This piece is half of a toy robot's left boot, the half that faces the other boot. Datum: the floor under the knee; toe towards −x, y towards the other boot, z up. The outer half meets yours at y = 0 and will be matched to it.

- Knee: a 9 mm acetal ball at z 22.8 on a 4.8 mm shank. The shank tilts 25° towards the toe, 65° towards the heel and 20° sideways. A rubber ring in the outer half presses the ball into yours with 17 N.
- Toe cap: fills the space ahead of a line through (x, z) −11.8, 0; −11.8, 2.4; −12.8, 4.8; −16.6, 7.2. Its tab, 2 wide and 2.2 high from z 2.2, ends in a head 4.4 wide, from x −10.3 to −8.5.

The midplane between the boots is at y 13. The toy stands on these soles. A boot bears a 90 N pull for ten seconds. 100,000 a year.

With the boot split through the ball, knee and toe cap are simply laid in and trapped, and neither needs glue. The half is injection moulded in white ABS with 2 mm walls, because it takes the falls and the wrenching.

The ball's seat is 9.1 mm across. Its opening is a slot, long enough for the shank's tilt from toe to heel. The slot's flank lies about 3.6 mm from the centre, so it overhangs the 4.5 mm ball by some 0.9 mm and keeps it in at every angle.

The toe cap's tab passes a slot in a 1.3 mm front wall, and its wider head stays behind.

Two 1.7 mm screws enter from this side, where the other boot hides them. One sits just below the ball, where a pull tries to open the halves, and the other near the sole. Two 1.5 mm dowels keep the halves in line.

CAD program (FreeCAD, mm):

```python
"""Left boot inner."""

import math

import FreeCAD as App
import Part
from FreeCAD import Vector

DRAFT = 1.0
CORE_DRAFT = 0.6  # ribs and long bosses
PLAY = 0.1  # on each side, between mouldings that only locate each other
FIT = 2 * PLAY  # across a peg, tab or flange
DOWEL_D, DOWEL_L, DOWEL_BOSS = 1.5, 1.6, 3.5
LEAD = 0.3  # lead-in chamfers
GROOVE_R, GROOVE_DEPTH = 0.6, 0.35  # panel lines
SCREW_CLEAR, SCREW_WELL = 1.9, 3.6

KNEE_BALL = 9
LEG_SHANK = 4.8
LEG_SWING = 20
KNEE_Z, KNEE_TILT, KNEE_FOLD = 22.8, 25, 65
# The rows (z, x0, x1, front, rear) steer a smooth curve.
BOOT = ((0, -16.4, 12.3, 8.1, 8.1), (2, -18, 12.6, 8.6, 8.6), (5.6, -16.8, 12.8, 8.8, 8.8), (8.4, -13, 12.2, 8.7, 8.7), (11.5, -10.4, 10.6, 8.4, 8.4),
        (16, -9, 9.6, 8, 8), (21, -7, 8.4, 7.4, 7.4), (24.6, -5.9, 6.8, 6.9, 6.9), (26.4, -5.2, 5, 5.6, 5.6), (26.7, -4, 3, 3.6, 3.6))
BOOT_FULL = (2.7, 2.3)  # fullness of the section toward x0 and x1: 2 is an ellipse, 4 nearly square
BOOT_WALL = 2
TOE_LINE = [(-11.8, -1), (-11.8, 2.4), (-12.8, 4.8), (-16.6, 7.2)]  # where the toe cap meets the boot, seen from the side
BUMPER_LINE = [(-12, 12), (-8.6, 9.6), (-6, 5.4), (-5, 0.4)]
HEEL_LINE = [(14, 11.8), (9.6, 11), (7.4, 8), (7, 0.4)]
BOOT_TOP, BOOT_TOP_FALL = [(-6, 28.7), (-1, 25.7), (1.4, 27.2), (4, 27.7), (10, 27.7)], 12  # the notch at the seam; it falls toward the flanks
SHIN_HALF, SHIN_RISE = 4.3, 0.45
KNEE_PAD, KNEE_PAD_SLOPE, KNEE_PAD_W, KNEE_PAD_H, KNEE_PAD_RISE = Vector(-7.7, 0, 19.1), 0.4, 6.4, 5.6, 0.95
STRIPES, STRIPE_W = (((-2.6, 16.1), (0.2, 13.2)), ((-5.6, 12.6), (-2.4, 9.5))), 1.7
BOOT_SCREWS, BOOT_SEAT_Y = ((3.5, 17.7), (4, 4.8)), 3.6
BOOT_DOWELS = ((-6.6, 13.5), (8.2, 10.5))
TOE_TAB_Z = 2.2
TOE_TAB_W = 2
TOE_TAB_H = 2.2
TOE_WALL = 1.3


def tan(degrees):
    return math.tan(math.radians(degrees))


def mix(a, b, t):
    return tuple(u + (v - u) * t for u, v in zip(a, b))


def spaced(points, count):
    """So many points at even steps along a fine polyline."""
    run = [0]
    for a, b in zip(points, points[1:]):
        run.append(run[-1] + math.dist(a, b))
    spots, i = [], 0
    for k in range(count):
        s = run[-1] * k / (count - 1)
        while i < len(points) - 2 and run[i + 1] <= s:
            i += 1
        spots.append(mix(points[i], points[i + 1], (s - run[i]) / (run[i + 1] - run[i])))
    return spots


def steered(rows, count=240):
    """Points of the cubic B-spline that the rows steer."""
    spans = len(rows) - 3
    knots = [0] * 3 + list(range(spans + 1)) + [spans] * 3
    for t in (spans * i / count for i in range(count + 1)):
        k = min(int(t), spans - 1)
        d = list(rows[k:k + 4])
        for level in (1, 2, 3):
            for j in range(3, level - 1, -1):
                d[j] = mix(d[j - 1], d[j], (t - knots[j + k]) / (knots[j + k + 4 - level] - knots[j + k]))
        yield d[3]


def stations(inset):
    """The skin's rows at even steps, moved inward by inset."""
    fine, moved = list(steered(BOOT)), []
    for k, row in enumerate(fine):
        a, b = fine[max(k - 1, 0)], fine[min(k + 1, len(fine) - 1)]
        slopes = [way * (b[i] - a[i]) / (b[0] - a[0]) for i, way in ((1, -1), (2, 1), (3, 1), (4, 1))]
        mean = math.copysign(math.hypot(*slopes) / 2, sum(slopes)) * min(1, abs(sum(slopes)) / 0.8)
        lift = mean / math.hypot(1, mean)
        steps = [inset * min(math.hypot(1, s) - s * lift, 1.4) for s in slopes]
        moved.append((row[0] + inset * lift, row[1] + steps[0], row[2] - steps[1], row[3] - steps[2], row[4] - steps[3]))
    z0, z1 = fine[0][0] + inset, fine[-1][0] - inset
    kept = [r for r in moved if z0 - 1e-6 <= r[0] <= z1 + 1e-6]
    a, b = kept[0][0], kept[-1][0]
    return spaced([(z0 + (r[0] - a) * (z1 - z0) / (b - a), *r[1:]) for r in kept], 24)


def skin_section(row, past):
    """Half a section, which runs on past the parting. Its flanks and its plane lean by the draft."""
    z, x0, x1, _, depth = row
    mid, half, slope = (x0 + x1) / 2, (x1 - x0) / 2, tan(DRAFT)
    fine = [(x1 + slope * past, -past)]
    for k in range(301):
        t = k * math.pi / 300
        power = 2 / BOOT_FULL[k < 150]
        rise = math.sin(t) ** power if 0 < k < 300 else 0
        x = mid + (half - slope * depth * rise) * math.copysign(abs(math.cos(t)) ** power, math.cos(t))
        fine.append((x, rise * depth))
    fine.append((x0 - slope * past, -past))
    low, high = BOOT[0][0], BOOT[-1][0]
    lean = 0.7 * slope * (low + high - 2 * z) / (high - low)
    points = [Vector(x, y, z + lean * y) for x, y in spaced(fine, 23)]
    curve = Part.BSplineCurve()
    curve.interpolate(Points=points, Parameters=[float(k) for k in range(len(points))])
    return Part.Wire([curve.toShape(), Part.makeLine(points[-1], points[0])])


def hull(inset=0.0):
    """The solid half of a skin, inset from its surface. It reaches about 1 past the parting."""
    return Part.makeLoft([skin_section(row, 1.2 + inset / 3) for row in stations(inset)], True, False, False, 8)


def grown(points, by):
    """A counterclockwise outline (x, z) with its sides moved outward."""
    out = []
    for p, q, r in zip(points[-1:] + points[:-1], points, points[1:] + points[:1]):
        m = Vector(q[1] - p[1], 0, p[0] - q[0]).normalize()
        n = Vector(r[1] - q[1], 0, q[0] - r[0]).normalize()
        move = (m + n) * (by / (1 + m.dot(n)))
        out.append((q[0] + move.x, q[1] + move.z))
    return out


def polygon(points, y):
    """A closed outline through the points (x, z), at y."""
    corners = [Vector(x, y, z) for x, z in points]
    return Part.makePolygon(corners + corners[:1])


def pulled(points, y0, y1, draft):
    """An outline (x, z) pulled from y0 to y1; it widens by draft on its way."""
    return Part.makeLoft([polygon(points, y0), polygon(grown(points, (y1 - y0) * tan(draft)), y1)], True, True)


def slot(a, b, width, y):
    """A slot's outline around the points a and b (x, z), at y."""
    a, b = Vector(a[0], y, a[1]), Vector(b[0], y, b[1])
    along = (b - a).normalize() * (width / 2)
    aside = Vector(-along.z, 0, along.x)
    return Part.Wire([
        Part.makeLine(a + aside, b + aside),
        Part.Arc(b + aside, b + along, b - aside).toShape(),
        Part.makeLine(b - aside, a - aside),
        Part.Arc(a - aside, a - along, a + aside).toShape(),
    ])


def rounded(w, h, r, z):
    """A rectangle's outline with round corners, centred on the Z axis."""
    x, y, c = w / 2, h / 2, r * (1 - math.sqrt(0.5))
    return Part.Wire([
        Part.makeLine(Vector(r - x, -y, z), Vector(x - r, -y, z)),
        Part.Arc(Vector(x - r, -y, z), Vector(x - c, c - y, z), Vector(x, r - y, z)).toShape(),
        Part.makeLine(Vector(x, r - y, z), Vector(x, y - r, z)),
        Part.Arc(Vector(x, y - r, z), Vector(x - c, y - c, z), Vector(x - r, y, z)).toShape(),
        Part.makeLine(Vector(x - r, y, z), Vector(r - x, y, z)),
        Part.Arc(Vector(r - x, y, z), Vector(c - x, y - c, z), Vector(-x, y - r, z)).toShape(),
        Part.makeLine(Vector(-x, y - r, z), Vector(-x, r - y, z)),
        Part.Arc(Vector(-x, r - y, z), Vector(c - x, c - y, z), Vector(r - x, -y, z)).toShape(),
    ])


def peg(at, d, length):
    """A round boss along Y through (x, z), d across at the parting; it widens by the draft."""
    return Part.makeCone(d / 2, d / 2 + length * tan(DRAFT), length, Vector(at[0], 0, at[1]), Vector(0, 1, 0))


def turned(profile, at, y=0):
    """A solid of revolution through the corners (radius, height), about a line along Y through (x, z)."""
    corners = [Vector(at[0] + r, y + h, at[1]) for r, h in profile]
    face = Part.Face(Part.makePolygon(corners + corners[:1]))
    return face.revolve(Vector(at[0], y, at[1]), Vector(0, 1, 0), 360)


def screw_well(at, seat, floor, draft=CORE_DRAFT, reach=34):
    """The well for a screw's head, which opens from its seat, and the hole through its floor."""
    r, flare = SCREW_WELL / 2, reach * tan(draft)
    return turned([(0, -floor - 0.2), (SCREW_CLEAR / 2 - 0.03, -floor - 0.2), (SCREW_CLEAR / 2 + 0.03, 0), (r, 0), (r + flare, reach), (0, reach)],
                  at, seat)


def shank_room(shank, swing, lean):
    """The cone in which a ball's shank swings, about an axis that leans toward +x."""
    r = shank / 2 / math.cos(math.radians(swing)) + 0.05
    return Part.makeCone(r, r + 12 * tan(swing), 12).rotated(Vector(0, 0, 0), Vector(0, 1, 0), lean)


def dowel(at):
    """A pin on the seam of a rear half."""
    r = DOWEL_D / 2
    return turned([(0, 0.5), (r, 0.5), (r - 0.03, LEAD - DOWEL_L), (r - LEAD, -DOWEL_L), (0, -DOWEL_L)], at)


def onto(skin, points, inset=0.0):
    """The points (x, z) carried along Y onto the skin."""
    face, out = max(skin.Faces, key=lambda f: f.CenterOfMass.y), []
    for x, z in points:
        sight = Part.makeLine(Vector(x, 0, z), Vector(x, 99, z))
        at = max((v.Point for v in skin.common(sight).Vertexes), key=lambda p: p.y)
        normal = face.normalAt(*face.Surface.parameter(at))
        out.append(at - normal * math.copysign(1, normal.y) * inset)
    return out


def panel_line(skin, points, depth=GROOVE_DEPTH, radius=GROOVE_R):
    """A round-bottomed groove along a line on the skin."""
    curve = Part.BSplineCurve()
    curve.interpolate([Vector(x, z, 0) for x, z in points])
    line = curve.toShape()
    count = max(6, round(line.Length / 2))
    trail = onto(skin, [(p.x, p.y) for p in line.discretize(count + 1)], depth - radius)
    curve = Part.BSplineCurve()
    curve.interpolate(trail)
    path = curve.toShape()
    outward = onto(skin, points[:1], -5)[0] - trail[0]
    tangent = path.tangentAt(path.FirstParameter)
    start = Part.Wire([Part.makeCircle(radius)])
    start.Placement = App.Placement(trail[0], App.Rotation(outward, tangent.cross(outward), tangent, "ZXY"))
    return Part.Wire([path]).makePipeShell([start], True, False)


def side_view(line, end, y):
    """A face at y: a smooth line, closed through two corners at x = end."""
    points = [Vector(x, y, z) for x, z in line]
    curve = Part.BSplineCurve()
    curve.interpolate(points)
    rest = Part.makePolygon([points[-1], Vector(end, y, line[-1][1]), Vector(end, y, line[0][1]), points[0]])
    return Part.Face(Part.Wire([curve.toShape()] + rest.Edges))


def toe_room(gap=0.0):
    return [(x - gap, z) for x, z in TOE_LINE] + [(-22, TOE_LINE[-1][1]), (-22, TOE_LINE[0][1])]


def boot_trim():
    """What is cut off the boot: its notched top, and the toe cap's room."""
    top = BOOT_TOP + [(BOOT_TOP[-1][0], 30), (BOOT_TOP[0][0], 30)]
    return [pulled(top, -0.2, 9, BOOT_TOP_FALL), pulled(toe_room(), -0.2, 12, DRAFT)]


def boot_outer():
    skin = hull()

    # the raised toe and heel
    raised = hull(-SHIN_RISE + 0.1)
    bumpers = [side_view(line, end, -0.3).extrude(Vector(0, 12.3, 0)).common(raised)
               for line, end in ((BUMPER_LINE, -20), (HEEL_LINE, 20))]

    shin = Part.makeBox(14, SHIN_HALF + 0.4, 14.6, Vector(-16, -0.4, 18.8 - 14.6 / 2))
    shin = shin.common(hull(-SHIN_RISE))

    knee_pad = Part.makeLoft([rounded(KNEE_PAD_W + 2 * grow, KNEE_PAD_H + 2 * grow, 1.4 + grow, height)
                              for height, grow in ((-1, 0.8), (2.2, -0.6))], True, True)
    knee_pad.Placement = App.Placement(
        KNEE_PAD, App.Rotation(Vector(0, 1, 0), Vector(-KNEE_PAD_SLOPE, 0, -1), Vector(-1, 0, KNEE_PAD_SLOPE), "ZXY"))
    knee_pad = knee_pad.common(hull(-KNEE_PAD_RISE))

    marks = [Part.Face(slot(a, b, STRIPE_W, 2)).extrude(Vector(0, 10, 0)) for a, b in STRIPES]
    marks.append(Part.makeBox(0.6, 10, 5.2, Vector(BOOT_SCREWS[1][0] - 1 - 0.3, 2, -2.6)))
    floor = hull(0.35)
    recesses = [mark.cut(floor) for mark in marks]

    boot = skin
    for part in (*bumpers, shin, knee_pad):
        boot = boot.fuse(part)
    for recess in recesses:
        boot = boot.cut(recess)
    boot = boot.cut(panel_line(skin, [(-0.9, 24.2), (0.8, 21.6), BOOT_SCREWS[0]]))  # the knee's crease
    return boot.cut(Part.makeBox(120, 5, 120, Vector(-60, -5, -60)))


def knee_opening():
    """The slot in the boot's top: the link tilts forward and sideways, and folds further back. Its flanks hold the ball."""
    ahead, behind = LEG_SWING - KNEE_TILT, KNEE_FOLD - LEG_SWING
    r = LEG_SHANK / 2 / math.cos(math.radians(LEG_SWING)) + 0.06
    wide = r + 11 * tan(LEG_SWING)
    face = Part.Face(Part.makePolygon([Vector(0, y, z) for y, z in (
        (-r - 0.04, 0.1), (r + 0.04, 0.1), (wide, 11), (-wide, 11), (-r - 0.04, 0.1))]))
    face = face.rotated(Vector(0, 0, 0), Vector(0, 1, 0), ahead)
    swept = face.revolve(Vector(0, 0, 0), Vector(0, 1, 0), behind - ahead)
    rooms = [swept] + [shank_room(LEG_SHANK, LEG_SWING, lean) for lean in (ahead, behind)]
    return [room.translated(Vector(0, 0, KNEE_Z)) for room in rooms]


def toe_slot():
    """Passes the toe cap's tab through the boot's front wall."""
    return Part.makeBox(4, TOE_TAB_W + FIT, TOE_TAB_H + FIT, Vector(TOE_LINE[0][0] - 2, -(TOE_TAB_W + FIT) / 2, TOE_TAB_Z - PLAY))


def boot_half():
    """The half on the rear side of its parting faces the other boot, and takes the screws' heads."""
    fittings = [peg(at, SCREW_WELL + 2.2, 11) for at in BOOT_SCREWS]
    low = KNEE_Z - 2.6
    fittings.append(pulled([(-10, low), (10, low), (10, low + 7), (-10, low + 7)], 0, 11, DRAFT))
    for x, z in BOOT_DOWELS:
        far = (x + math.copysign(2, x), z)
        fittings.append(Part.makeLoft([slot((x, z), far, DOWEL_BOSS, 0),
                                       slot((x, z), far, DOWEL_BOSS + 2 * 11 * tan(DRAFT), 11)], True, True))
    fittings.append(pulled(toe_room(-TOE_WALL), 0, 11, DRAFT))
    fittings = peg((0, KNEE_Z), KNEE_BALL + 2.6, 11).multiFuse(fittings)
    fittings = fittings.common(hull(BOOT_WALL / 2))

    boot = boot_outer().cut(hull(BOOT_WALL)).fuse(fittings)
    for trim in boot_trim():
        boot = boot.cut(trim)
    ball_seat = Part.makeSphere((KNEE_BALL + PLAY) / 2, Vector(0, 0, KNEE_Z))
    for room in (ball_seat, *knee_opening(), toe_slot()):
        boot = boot.cut(room)
    for at in BOOT_SCREWS:
        boot = boot.cut(screw_well(at, BOOT_SEAT_Y, BOOT_SEAT_Y))
    for at in BOOT_DOWELS:
        boot = boot.fuse(dowel(at))
    return boot.removeSplitter()


result = boot_half()
Part.show(result)
```
